Main plate of a delivery robot of 66 kg, 91 kg laden. Origin amid the wheels, x left, y rearward, heights from its underside.

- Wheel pivots at (±195, ±330.5): 58 mm spigots, four M6 each at ±28, ±25. An 84 mm wide beam crosses each pair.
- Steering motors from below at (160, −7) and (−160, 7): 64 mm pilots, six M5 on radius 39.5.
- Side walls outside x = ±240: M4 at height 23, y = −305, −200, ±90, 200, 335.
- M4 for the battery cradle (±93; −170, 170, 275), floor beam (±67; −100, 250) and shell (±225; ±217, ±273) and (±42, ±126; −390).
- 80 mm vents at (±175, ±229), fuse lid 70 × 34 at (0, −258), 32 mm grommets at (±80, −215), 10 mm drain pipe at (208, −276).

Stops, steering encoders and hung units follow on a drill list. A kerb may strike one tyre with a level 1 kN, 146 mm below. Wet, −30 to +55 °C; 800 a year.

So many holes in one plate at 800 a year call for laser-cut sheet. I take 5052-H32, which bends well and stands the wet, 4 mm thick. That gives an M4 thread more than five turns, so most screws need no nuts.

The kerb's blow bends the plate with 1,000 × 148 mm. Half a flat plate, less the pivot's hole, has a section modulus of 182 × 16 / 6 = 485 mm³ and would see 305 MPa, beyond its yield of about 190. So both sides are bent up 32 mm. Flange and the strip beside the hole reach about 900 mm³, but at the rear a wall screw's thread pierces the flange 4.5 mm from the pivot's middle. That leaves them about 750 mm³, which alone would see 197 MPa. The plate inboard of the hole bends with them: together they have about 970 mm³ there, and the stress falls to 153 MPa.

The flanges stand 480 mm apart over all, and the side walls screw onto them. They run from y = −362 to 370, past the outermost pivot screws at ±355.5, and end in R6 notches.

Threads are drilled and tapped after bending, in a jig, so that they keep their places. The vents are rows of five slots, 60 × 10 mm.

CAD program (CadQuery, mm):

```python
"""Deck. Here z = 0 is the ground; the plate's underside lies at z = 273."""

import math
import cadquery as cq

TAB_X = 217
TAB_Y = 245
PIVOT_X = 195
PIVOT_Y = 330.5
HOUSING_D = 58
HOUSING_BOLTS = [(x, y) for x in (-28, 28) for y in (-25, 25)]
CRANK_X = 160
CRANK_Y = -7
CRANK_R = 60
CRANK_ANGLES = (196, 18)
CRANK_RANGE = (-51.6, 20.3)
BUFFER_R = 60
BUFFER_D = 20
REDUCER_D = 64
REDUCER_BOLTS_R = 39.5
SENSOR_SCREWS = [(-REDUCER_BOLTS_R, 0), (REDUCER_BOLTS_R, 0)]
DECK_LOW = 273
DECK_T = 4
DECK_FRONT = -398
DECK_REAR = 374
DECK_FLANGE_TOP = 305
DECK_TOP = DECK_LOW + DECK_T
DECK_FLANGE_FRONT, DECK_FLANGE_REAR, DECK_NOTCH_X, DECK_NOTCH_R = -362, 370, 227, 6  # the flanges run past the pivot housings' screws, and end in round notches
LOUVRES = [(i * 175, j * 229) for i, j in ((-1, -1), (1, -1), (1, 1), (-1, 1))]
AIR_SLOTS = (5, 14, 60, 10)
SPINE_SCREWS = [(x, y) for x in (-67, 67) for y in (-100, 250)]
FRAME_X = 240
FRAME_SCREW_Z = 296
FRAME_SCREWS = (-305, -200, -90, 90, 200, 335)
PANEL_SCREWS = [(TAB_X + 8, s * (TAB_Y + d)) for s in (-1, 1) for d in (-28, 28)]
NOSE_SCREWS = [(x, -390) for x in (-126, -42, 42, 126)]
WIRE_HOLES = [(-80, -215), (80, -215)]
WIRE_HOLE = 32
CRADLE_HALF = 77
CRADLE_SCREWS = (-170, 170, 275)
PAN_STAYS = [(s * 188, s * y) for s in (1, -1) for y in (-72, 48)] + [(x, -278) for x in (-96, 96)]  # stays that hang from the plate and hold the belly pan under it
FAN_HOLES = [(x, y) for x in (-35.75, 35.75) for y in (-35.75, 35.75)]
CONTACTOR_AT = (0, -PIVOT_Y)
PAIR_HOLES = [(-28, 0), (28, 0)]
FUSE_AT = (0, -258)
FUSE_LID = (70, 34, 22)
FUSE_HOLES = [(-43, 0), (43, 0)]
BACKUP_AT = (170, 90)
CHOPPER_AT = (-170, -90)
WIDE_HOLES = [(-35, 0), (35, 0)]
CHARGE_DIODE_AT = (172, -95)
STEERING_RELAY_AT = (-172, 95)
RELAYS_AT = [(i * 172, j * 145) for i, j in ((1, -1), (1, 1), (-1, 1), (-1, -1))]
DRAIN = (208, -276)


def sin(degrees):
    return math.sin(math.radians(degrees))


def cos(degrees):
    return math.cos(math.radians(degrees))


def polar(r, angle, x=0, y=0):
    return x + r * cos(angle), y + r * sin(angle)


def shifted(points, x, y):
    return [(x + u, y + v) for u, v in points]


def level(z):
    return cq.Workplane("XY", origin=(0, 0, z))


def mirrored(half):
    """An outline that is symmetric about x = 0, from its +x half."""
    return half + [(-x, y) for x, y in half[::-1]]


CRANK_HUB = 22
REDUCER_BOLTS = [polar(REDUCER_BOLTS_R, s * angle) for s in (1, -1) for angle in (45, 90, 135)]
FLANK = math.degrees(math.acos((CRANK_HUB - 11) / CRANK_R))
BUFFER_LEAD = FLANK - math.degrees(math.acos((CRANK_HUB + BUFFER_D / 2) / BUFFER_R)) + 2  # the crank meets them 2 deg past its range
BUFFERS = [polar(BUFFER_R, CRANK_ANGLES[0] + end + s * BUFFER_LEAD, CRANK_X, CRANK_Y) for end, s in zip(CRANK_RANGE, (-1, 1))]


def both_sides(points):
    """Points of the left side, and the same turned round for the right."""
    return [(s * x, s * y) for s in (1, -1) for x, y in points]


PIVOTS = both_sides([(PIVOT_X, -PIVOT_Y), (PIVOT_X, PIVOT_Y)])
CRADLE_BOLTS = [(s * (CRADLE_HALF + 16), y) for s in (1, -1) for y in CRADLE_SCREWS]
SIDE_SCREWS = [(s * x, y) for s in (1, -1) for x, y in PANEL_SCREWS]
DECK_TAPS = CRADLE_BOLTS + SPINE_SCREWS + SIDE_SCREWS + NOSE_SCREWS
CONTACTOR_SCREWS = shifted(PAIR_HOLES, *CONTACTOR_AT)
UNIT_SCREWS = shifted(FUSE_HOLES, *FUSE_AT) + [p for at in (BACKUP_AT, CHOPPER_AT) for p in shifted(WIDE_HOLES, *at)] + [p for at in RELAYS_AT + [STEERING_RELAY_AT, CHARGE_DIODE_AT] for p in shifted(PAIR_HOLES, *at)] + PAN_STAYS
LOUVRE_SCREWS = [p for at in LOUVRES for p in shifted(FAN_HOLES, *at)]

# The folded sheet: a plate with a flange up each side
length = DECK_REAR - DECK_FRONT
inside = (
    cq.Workplane("XY", origin=(0, DECK_FRONT, DECK_TOP))
    .box(2 * (FRAME_X - DECK_T), length, DECK_FLANGE_TOP - DECK_TOP, centered=(True, False, False))
    .edges("|Y and <Z").fillet(DECK_T)
)
deck = (
    cq.Workplane("XY", origin=(0, DECK_FRONT, DECK_LOW))
    .box(2 * FRAME_X, length, DECK_FLANGE_TOP - DECK_LOW, centered=(True, False, False))
    .edges("|Y and <Z").fillet(2 * DECK_T)
    .cut(inside)
)

# Its outline in plan
plan = [(150, DECK_FRONT), (205, -385), (DECK_NOTCH_X, DECK_FLANGE_FRONT), (250, DECK_FLANGE_FRONT),
        (250, DECK_FLANGE_REAR), (DECK_NOTCH_X, DECK_FLANGE_REAR), (220, DECK_REAR)]
outline = (
    level(DECK_LOW).polyline(mirrored(plan)).close().extrude(40)
    .edges("|Z and >Y").fillet(8)
    .edges("|Z").filter(lambda e: e.Center().y < -380).fillet(10)
    .edges("|Z").filter(lambda e: abs(abs(e.Center().x) - DECK_NOTCH_X) < 0.1).fillet(DECK_NOTCH_R)
)
deck = deck.intersect(outline)

# Round holes in the plate
for points, d in (
    (PIVOTS, HOUSING_D + 0.4),
    ([p for at in PIVOTS for p in shifted(HOUSING_BOLTS, *at)], 6.6),
    (both_sides([(CRANK_X, CRANK_Y)]), REDUCER_D + 0.3),
    (both_sides(shifted(REDUCER_BOLTS, CRANK_X, CRANK_Y)), 5.5),
    (both_sides(BUFFERS), 8.4),
    (DECK_TAPS, 4),
    (WIRE_HOLES, WIRE_HOLE),
    (CONTACTOR_SCREWS + UNIT_SCREWS + LOUVRE_SCREWS + both_sides(shifted(SENSOR_SCREWS, CRANK_X, CRANK_Y)), 4.5),
    ([DRAIN], 10.2),
):
    deck = deck.cut(level(DECK_LOW).pushPoints(points).circle(d / 2).extrude(DECK_T))

# Air slots
count, pitch, long, wide = AIR_SLOTS
slots = [(x + (k - (count - 1) / 2) * pitch, y) for x, y in LOUVRES for k in range(count)]
deck = deck.cut(level(DECK_LOW).pushPoints(slots).slot2D(long, wide, 90).extrude(DECK_T))

# Opening for the fuse's lid
deck = deck.cut(
    level(DECK_LOW).center(*FUSE_AT)
    .rect(FUSE_LID[0] + 1, FUSE_LID[1] + 1).extrude(DECK_T)
    .edges("|Z").fillet(4)
)

# Frame screws through both flanges
deck = deck.cut(
    cq.Workplane("YZ")
    .pushPoints([(y, FRAME_SCREW_Z) for y in FRAME_SCREWS])
    .circle(4 / 2).extrude(FRAME_X, both=True)
)

result = deck
```
